Five keys of a toy's remote need return springs and switch contacts, and this part provides both at the least cost.

- Datum, mm: x from the middle, y up from the remote's base, z forward of its seam.
- Circuit board below, face at z 7.6, with open comb contacts at x/y ±12.4/67.5, 0/74.7, 0/60.3 and 0/40.
- Bought carbon pills, 2.5 x 0.5, bridge the combs.
- The keys' undersides rest at z 11.6 over those points; the keys at 0/74.7 and 0/60.3 are hollow there, 7.2 across and 2.6 up, and press with the hollow's edges. They travel 1.0; contact comes before that. The side keys and the lowest key have feet, at z 9.6 at rest, which then land on this part.
- Posts 4.8 wide stand on the board at 0/50.5 and ±8.6/82. Screws of 2.0 in 2.7 holes hold the board to them, so it can lie 0.35 off. Screw bosses begin at x ±14.8, y 80.5.
- Each pill must stay within 0.3 of its comb's centre.
- A key may press with 28 N in a test.
- 200,000 a year; room temperature.

One elastic sheet can be spring and contact carrier for all five keys. It is compression-moulded in silicone over the pills, which are laid in the mould and held as the rubber cures.

The sheet is 1 mm thick, so its top at z 8.6 stops the keys' feet after 1.0 mm. Over each comb stands a dome with a sloping wall about 0.6 mm thick, which buckles under a finger and returns. Its top at z 11.7 presses 0.1 mm into the key, and at 4 mm wide it spans the hollows of two keys. The pill is moulded 0.7 mm above the board and hangs at 0.6 mm once the key holds the dome down, so it touches before the key's 1.0 mm is used up, and the last 0.4 mm presses it on.

The board closes the domes from below. A full press takes about a third of a dome's room; shut in, the air would add about 1 N to the key, and what leaked out under the sheet would slow the return. So two channels, 1.5 mm wide and 0.3 mm deep, cross in the sheet's underside. One runs through the three middle domes and the other through the two side domes, and both are open at the sheet's edges.

A 4.9 mm hole fits the lower post. Full holes for the upper posts aren't needed: two horns, 2.5 mm wide, pass outside them with 0.15 mm of play. Over 31.5 mm that lets the mat turn 0.27°, which moves the top pill, the furthest from the lower post, by 0.12 mm. With 0.05 mm of play in the lower hole and 0.35 mm in the board's 2.7 mm screw holes, a pill could lie 0.52 mm off its comb, where 0.3 mm is allowed. The board's designer is therefore asked for 2.2 mm holes; that leaves 0.12 + 0.05 + 0.1 = 0.27 mm. With 0.3 mm of play at the horns it would still be 0.38 mm. The horns end at x 13.65, clear of the screw bosses.

The model, in CadQuery:

```python
"""Key mat."""

import cadquery as cq

BOSS_D = 4.8
KEY_Y = 67.5
DEMO_Y = 40
BOARD_T = 1.6
REMOTE_BOARD_Z, REMOTE_BOARD_HOLES = 6, [(0, 50.5), (8.6, 82), (-8.6, 82)]
HORN_X, HORN_W, HORN_Y = REMOTE_BOARD_HOLES[1][0] + BOSS_D / 2 + 0.15, 2.5, 84  # the mat's two horns flank the board's upper posts
MAT = [(7, 34, 3), (7, 55, 3), (17, 61, 3), (17, 73.5, 3), (HORN_X + HORN_W, 76.5, 2), (HORN_X + HORN_W, HORN_Y, 1), (HORN_X, HORN_Y, 1), (HORN_X, 79.2, 2.5)]
VENT_W, VENT_DEEP = 1.5, 0.3  # the air channels in the sheet's underside
KEY_FOOT = 11.6
PILL_D, PILL_T, PILL_Z = 2.5, 0.5, REMOTE_BOARD_Z + BOARD_T + 0.7  # as moulded, 0.7 above the board; the key holds the dome 0.1 down, so contact comes after 0.6 of its travel
SIDE_KEY_X, UP_KEY_Y = 12.4, 7.2  # where each presses its dome
KEY_SPOTS = [(SIDE_KEY_X, KEY_Y), (-SIDE_KEY_X, KEY_Y), (0, KEY_Y + UP_KEY_Y), (0, KEY_Y - UP_KEY_Y), (0, DEMO_Y)]


def both_ways(points):
    """A half outline and its mirror image."""
    return points + [(-p[0], *p[1:]) for p in reversed(points) if p[0]]


def outline(points):
    """A closed sketch; each (x, y, r) is a corner of that radius."""
    corners = [(x, y) for x, y, r in points]
    sketch = cq.Sketch().polygon(corners + corners[:1])
    for x, y, r in points:
        sketch = sketch.reset().vertices(cq.selectors.NearestToPointSelector((x, y, 0))).fillet(r)
    return sketch.reset()


def turned(points):
    """A profile of (radius, z), turned about z."""
    return cq.Workplane("XZ").polyline(points).close().revolve(360, (0, 0, 0), (0, 1, 0))


def make_carbon_pill():
    return cq.Workplane("XY").circle(PILL_D / 2).extrude(PILL_T)


def make_key_mat():
    """A silicone sheet with five domes; a carbon pill under each closes its contact on the board. It sits on the board's lower post, and its horns keep it from turning."""
    base = REMOTE_BOARD_Z + BOARD_T
    mat = cq.Workplane("XY", origin=(0, 0, base)).placeSketch(outline(both_ways(MAT))).extrude(1, taper=2)

    dome = turned([(0, base + 0.5), (4.1, base + 0.5), (4, base + 1.3), (2.1, KEY_FOOT - 0.8), (2, KEY_FOOT + 0.1), (0, KEY_FOOT + 0.1)])
    hollow = turned([(0, base - 1), (3.4, base - 1), (3.35, base + 1.1), (1.7, KEY_FOOT - 1.25), (1.65, PILL_Z + 0.1), (0, PILL_Z + 0.1)])
    pill = make_carbon_pill()
    for x, y in KEY_SPOTS:
        mat = (
            mat.union(dome.translate((x, y, 0)))
            .cut(hollow.translate((x, y, 0)))
            .cut(pill.translate((x, y, PILL_Z)))
        )

    post = cq.Workplane("XY", origin=(*REMOTE_BOARD_HOLES[0], base - 1)).circle((BOSS_D + 0.1) / 2).extrude(3)
    mat = mat.cut(post)

    # two crossing channels let the domes' air out at the edges
    middle = cq.Workplane("XY", origin=(0, KEY_Y, base))
    return mat.cut(middle.box(40, VENT_W, 2 * VENT_DEEP)).cut(middle.box(VENT_W, 100, 2 * VENT_DEEP))


result = make_key_mat()
```
